Your part closes the battery case of a children's construction kit. Zero is the middle of the joint plane, on the cells' axis. Two AA cells lie end to end, 14.5 mm in diameter at most, half of them in your part. The body is 120 mm long and 18 wide. At each end, a contact stands 3.6 mm into your space, 53 mm from the middle.

At 55.7 mm from the middle, the body has a post at each end, rising 4 mm into the lid, with an M2 thread 4 mm deep. Leave 0.5 mm above it for a washer 4 mm across. Beside each post, two ribs on the body's side walls rise 1.5 mm into the lid and locate it sideways; they measure 14.9 mm over their outer faces.

Outside, the child plugs on more pieces at two points 68 mm apart: hollow octagonal plugs, 14 mm over flats and 9 long, seated 9 mm from zero. They are pulled with up to 40 N. IEC 62115 wants a tool for opening and no loose screws. 30,000 a year.

Clear PC stands up to drops and shows whether cells are in. The lid is one moulding, its hollow and joint face on the core.

A 15 mm round hollow leaves 0.25 mm round the largest cell, under walls of 1.5 mm. The ends are squared off, which gives the contacts and posts their room. Inside they are 15.1 mm wide at the joint, 0.1 mm clear of the ribs on each side. The two plugs are moulded on at 34 mm either side of the middle.

At each post an M2 x 6 screw sits in a 4.5 mm well, with its seat 6 mm from the joint plane, so the head lies below the surface. The 1.5 mm floor under it and the 0.5 mm washer leave exactly 4 mm of thread for the post. The hole is 2.3 mm, free on the screw; the washer grips the thread beneath, so an undone screw stays with the lid.

The part in build123d (millimetres):

```python
"""Battery lid."""

import functools
import math
from build123d import *

FLAT = 25  # with PORT_LENGTH it makes REACH, from the lid's middle to each plug
PORT, PORT_LENGTH, PORT_BORE = 14, 9, 11  # octagons, over flats
REACH = FLAT + PORT_LENGTH
DRAFT = 1
SEAT_DRAFT = 0.6
LEAD_IN = 0.4
CASE, CASE_LENGTH, CASE_WALL, CASE_END = 18, 120, 1.5, 11
CASE_SCREW = 55.7
CASE_SCREW_SEAT = -6
LID_SCREW = 2
LID_SCREW_HEAD = 4


def slope(length, angle=DRAFT):
    return length * math.tan(math.radians(angle))


def octagon(flats, z=0):
    with BuildSketch(Plane.XY.offset(z)) as sketch:
        RegularPolygon(flats / 2, 8, major_radius=False, rotation=22.5)
    return sketch.sketch


def octagons(*rows):
    """Sections for a loft, each as (over flats, height)."""
    return [octagon(flats, z) for flats, z in rows]


def panel(width, height, z=0, corner=0, at=(0, 0)):
    with BuildSketch(Plane.XY.offset(z)) as sketch:
        with Locations(at):
            RectangleRounded(width, height, corner) if corner else Rectangle(width, height)
    return sketch.sketch


def outline(*points, plane=Plane.XY, corner=0):
    with BuildSketch(plane) as sketch:
        with BuildLine():
            Polyline(*points, close=True)
        make_face()
        if corner:
            fillet(sketch.vertices(), corner)
    return sketch.sketch


def half_section(*points):
    """What is revolved about z, as (diameter, height)."""
    return outline(*[(diameter / 2, z) for diameter, z in points], plane=Plane.XZ)


def peg(diameter, start, end, draft=DRAFT):
    """A boss or a cored hole, which narrows from start to end."""
    with BuildPart() as part:
        revolve(half_section((0, start), (diameter, start), (diameter - 2 * slope(abs(end - start), draft), end), (0, end)))
    return part.part


def block(width, height, start, end, corner=0, at=(0, 0)):
    """A rib or a pocket, which narrows from start to end."""
    less = 2 * slope(abs(end - start))
    with BuildPart() as part:
        loft([panel(width, height, start, corner, at), panel(width - less, height - less, end, corner and corner - less / 2, at)], ruled=True)
    return part.part


def port_flats(z):
    return PORT - 2 * slope(z, SEAT_DRAFT)


@functools.cache
def port(root=0):
    """The kit's plug, on its seat at z = 0; root: how far it goes on into the wall."""
    neck = PORT_LENGTH - LEAD_IN
    with BuildPart() as part:
        loft(octagons((port_flats(-root), -root), (port_flats(neck), neck), (port_flats(neck) - 2 * LEAD_IN, PORT_LENGTH)), ruled=True)
    return part.part


@functools.cache
def port_room(floor=0):
    with BuildPart() as part:
        loft(octagons((PORT_BORE - 2 * slope(PORT_LENGTH - floor, SEAT_DRAFT), floor), (PORT_BORE, PORT_LENGTH)), ruled=True)
    return part.part


def case_half(ports):
    half, side = CASE / 2, slope(CASE / 2, 22.5)
    section = [(half, 0), (half - slope(side), side), (side, half)]
    with BuildPart() as part:
        extrude(outline(*section, *[(-x, z) for x, z in section[::-1]], plane=Plane.XZ), CASE_LENGTH / 2 - CASE_END / 2, both=True)
        ends = [(0, way * (CASE_LENGTH - CASE_END) / 2) for way in (1, -1)]
        with Locations(*ends):
            add(block(CASE, CASE_END, 0, half, 2))
        with Locations(*[(0, y, half) for y in ports]):
            add(port(half - side))
            add(port_room(), mode=Mode.SUBTRACT)
        Cylinder(half - CASE_WALL, CASE_LENGTH - CASE_END, rotation=(90, 0, 0), mode=Mode.SUBTRACT)
        with Locations(*ends):
            add(block(CASE - 2 * CASE_WALL + 0.1, CASE_END - 2 * CASE_WALL, 0, half - CASE_WALL + 0.05, 0.8), mode=Mode.SUBTRACT)
    return part.part


seat = -CASE_SCREW_SEAT
with BuildPart() as part:
    add(case_half([REACH, -REACH]))
    with Locations((0, CASE_SCREW), (0, -CASE_SCREW)):
        add(peg(LID_SCREW_HEAD + 2.8, CASE / 2 - 1, seat - CASE_WALL))
        add(peg(LID_SCREW_HEAD + 0.5, CASE / 2, seat), mode=Mode.SUBTRACT)
        add(peg(LID_SCREW + 0.3, seat, seat - CASE_WALL, 0), mode=Mode.SUBTRACT)

result = part.part
```
